This is the rear end of a hydraulic cylinder that balances a robot's arm. It hangs on a fixed pin and swings as the arm moves.

Measure from the pin's axis along the cylinder. The pin is 50 mm, in a bronze bush 58 outside and 64 long. Column face and pin head leave 65 mm between them; the face reaches 56 mm from the pin's axis, the head 32, and past them the barrel has room. The barrel, 80 outside, has its end face at 72 and an internal M68 × 2 thread from there to 100. The piston comes back to 108.

The cylinder only pulls: 54 kN at worst, many times a minute. Oil is on the far side of the piston; the room on this side must breathe, with a small M5 filter facing down. Dusty hall, 400 a year.

The load is a pull from barrel to pin, so I turn the whole piece from C45 bar, then mill two flats and bore it across. No weld lies in the load path.

The head is a ball-like shape, 114 across, with flats 64 apart to match the bush and leave 1 mm in the 65 mm gap. Beside the 58 bore about 3,200 mm² remains, so 54 kN gives some 17 MPa: plenty for a part that is loaded at every stroke.

A shoulder at 72 meets the barrel's end. The M68 × 2 spigot runs to 97, clear of the piston at 108, and a 5 mm relief lets the thread finish at the shoulder. At that 64 mm relief the stress is again about 17 MPa.

For breathing, an 8 mm hole runs in from the spigot's end and meets a 4 mm cross hole. That opens at the M5 thread underneath, just short of the barrel.

CAD program (CadQuery, mm):

```python
"""Cylinder eye. z runs from the pin's axis along the cylinder, the pin lies along y, and x is up."""

import cadquery as cq

LEAD = 1
FACE_MILL = 50  # the face mill leaves its radius in the corners of pads
PITCH = 0.8

BARREL_D = 80
BARREL_THREAD = 68
EYE_W, BUSH_D = 64, 58
VENT = (-BARREL_D / 2, 0, 66)  # of the idle room behind the piston

CYLINDER_EYE = [
    (0, -57),
    (57, -57),
    (57, 26),
    (BARREL_D / 2, 58),
    (BARREL_D / 2, 72),
    (BARREL_THREAD / 2, 72),
    (BARREL_THREAD / 2, 95.5),
    (32.5, 97),
    (0, 97),
    (0, -57),
]

half_section = cq.Sketch().polygon(CYLINDER_EYE)
for x, z, radius in [(57, -57, 56), (57, 26, 50), (BARREL_D / 2, 58, 12)]:
    corner = cq.selectors.NearestToPointSelector((x, z, 0))
    half_section = half_section.vertices(corner).fillet(radius).reset()

body = cq.Workplane("XZ").placeSketch(half_section).revolve(360, (0, 0, 0), (0, 1, 0))

groove = cq.Workplane("XY", origin=(0, 0, 72)).circle(47).circle(32).extrude(5)

flat = (
    cq.Workplane("XY")
    .box(130, 27, 134)
    .edges("|Y")
    .fillet(FACE_MILL / 2)
    .translate((0, EYE_W / 2 + 27 / 2, -3))
)

bush_seat = (
    cq.Workplane("XY", origin=(0, -EYE_W / 2, 0))
    .polyline([
        (0, 0),
        (BUSH_D / 2 + LEAD, 0),
        (BUSH_D / 2, LEAD),
        (BUSH_D / 2, EYE_W + 0.5),
        (0, EYE_W + 0.5),
    ])
    .close()
    .revolve(360, (0, 0, 0), (0, 1, 0))
)

# the tapped mouth of the vent, with the pilot hole going ahead of the tap
core = 5 - PITCH
deep = 8 + 3 * PITCH
vent = (
    cq.Workplane("XZ", origin=VENT)
    .polyline([
        (0, 0),
        (0, 5 / 2),
        (8, 5 / 2),
        (8, core / 2),
        (deep, core / 2),
        (deep + 0.3 * core, 0),
    ])
    .close()
    .revolve(360, (0, 0, 0), (1, 0, 0))
)

vent_way = (
    cq.Workplane("XZ", origin=VENT)
    .polyline([(0, 0), (0, 4 / 2), (40, 4 / 2), (40 + 0.3 * 4, 0)])
    .close()
    .revolve(360, (0, 0, 0), (1, 0, 0))
)

air_way = (
    cq.Workplane("XZ", origin=(0, 0, 97))
    .polyline([(0, 0), (8 / 2, 0), (8 / 2, -36), (0, -36 - 0.3 * 8)])
    .close()
    .revolve(360, (0, 0, 0), (0, 1, 0))
)

# faces, then seats, then holes
result = (
    body.cut(groove)
    .cut(flat)
    .cut(flat.mirror("XZ"))
    .cut(bush_seat)
    .cut(vent)
    .cut(vent_way)
    .cut(air_way)
)
```
